The driven roller under a mower's tail needs a tyre that grips wet grass and still lets the roller be steered on the spot.

Its drum is 68 mm across and 62 mm long between two end lips, which stand up 0.8 mm. Four slots run along the drum, 90 degrees apart and 1.5 mm deep, 5.8 mm wide at the surface and 4 mm at the floor. The axle is 44 mm above the ground. The fork's legs stand at least 32 mm to each side of the middle, and a cable guard passes 51 mm above the axle.

The roller carries 49 N on a slope and drives with up to 2 N m. It meets stones, paving and sunlight. We need 60,000 a year; worn ones are replaced by the dealer without glue.

To come off without glue, the tyre must hold by stretch and shape. I mould it in TPU, which stretches over the lips, wears well on paving and needs no curing.

The bore is 67.4 mm, so it sits stretched by 0.3 mm a side between the lips. Four keys along the bore fill the drum's slots and take the drive: 2 N m over four keys at a radius of 33 mm is 15 N each.

The body reaches a radius of 40 mm, and the blocks stand on it to 44 mm. There are eight along each edge and eight in the middle, set half a pitch round, so that some block is always near the ground and the roller runs evenly. The middle blocks are hollowed by 2 mm. All blocks slope by about 25 degrees, which sheds soil and lets four slides draw off the tread. A core forms bore and keys.

CAD program (CadQuery, mm):

```python
"""Tail tyre, drawn with the axle along z and the middle of its width at z = 0."""

import cadquery as cq

TAIL_R = 44
TAIL_W, TAIL_DRUM_R, TAIL_TREAD_R, TAIL_LUGS = 62, 34, 40, 8
TAIL_GRIP = 0.3  # by which the tyre is stretched on the drum
SIDE = "YZ"  # sketches in (y, z), along +x


def pattern(body, count, start=0):
    return cq.Workplane("XY").polarArray(0, start, 360, count).eachpoint(lambda loc: body.val().moved(loc))


def make_tail_tyre():
    half = TAIL_W / 2
    tyre = (
        cq.Workplane("XY")
        .workplane(offset=-half)
        .circle(TAIL_TREAD_R)
        .circle(TAIL_DRUM_R - TAIL_GRIP)
        .extrude(TAIL_W)
        .faces("|Z")
        .edges(cq.selectors.RadiusNthSelector(1))
        .fillet(2)
    )
    # Blocks along both edges, and hollow ones between them
    foot = TAIL_TREAD_R - 1.5
    for side in (1, -1):
        corners = [(y, side * z) for y, z in ((-9, 14), (-4, 8), (4, 8), (9, 14), (9, 28), (-9, 28))]
        block = cq.Workplane(SIDE).workplane(offset=foot).polyline(corners).close().extrude(TAIL_R - foot, taper=25)
        tyre = tyre.union(pattern(block, TAIL_LUGS))
    block = cq.Workplane(SIDE).workplane(offset=foot).rect(19, 12).extrude(TAIL_R - foot, taper=26)
    tyre = tyre.union(pattern(block, TAIL_LUGS, 180 / TAIL_LUGS))
    dimple = cq.Workplane(SIDE).workplane(offset=TAIL_R).rect(10, 3.6).extrude(-2, taper=28)
    tyre = tyre.cut(pattern(dimple, TAIL_LUGS, 180 / TAIL_LUGS))
    return tyre.union(pattern(tail_key(half), 4))


def tail_key(half):
    # One of the ribs by which the drum drives the tyre
    return (
        cq.Workplane("XY")
        .workplane(offset=-half)
        .polyline([(TAIL_DRUM_R + 1, -3.5), (TAIL_DRUM_R + 1, 3.5), (TAIL_DRUM_R - 1.5, 2), (TAIL_DRUM_R - 1.5, -2)])
        .close()
        .extrude(2 * half)
    )


result = make_tail_tyre()
```
